Sets the focus of a camera by spacing its lens mount from the housing.

- Lies in a round recess, 54 mm across and flat, with a 29.8 mm well in its middle that must stay open.
- A flat aluminium flange, 53.9 mm across, is screwed down on it.
- Three M2 screws pass through, evenly spaced on a 45 mm circle, and clamp with about 500 N each.
- Nominal spacing 0.2 mm. The other pieces may be out by 0.15 mm either way; the sum must come within 0.05 mm.
- Chosen and fitted by hand after the camera's focus has been measured.
- 5,000 cameras a year, one in each.

Turning each flange to suit its camera would mean a machining job after every measurement. A set of foils does it at the bench: 0.05 to 0.35 mm in steps of 0.05, which covers the whole error and leaves at most 0.025 mm. The piece drawn is the middle one, 0.2 mm.

Stainless 304 foil is sold in such thicknesses and doesn't rust or set under the clamping. All thicknesses share one flat outline, so one laser program cuts them; brushing takes off the burrs, which would otherwise add to the thickness.

The ring is 53.5 mm across, which drops into the recess with 0.25 mm a side. Its 34 mm bore stays 2 mm clear of the well's edge. Holes of 2.4 mm pass the screws, with at least 3 mm of foil round them.

The part in OpenSCAD (millimetres):

```openscad
// Shim.

$fn = 192;

SCREW_CIRCLE = 45;
FLANGE_HOLE = 2.4;
SHIM_D = 53.5;
SHIM_BORE = 34;
SHIM_T = 0.2;  // the middle one of 0.05 to 0.35, in steps of 0.05, which set the focus
FLANGE_SCREWS = [30, 150, 270];  // angles on the screw circle

module shim() {
    linear_extrude(SHIM_T)
        difference() {
            circle(d = SHIM_D);
            circle(d = SHIM_BORE);
            for (a = FLANGE_SCREWS)
                rotate(a)
                    translate([SCREW_CIRCLE / 2, 0])
                        circle(d = FLANGE_HOLE);
        }
}

shim();
```
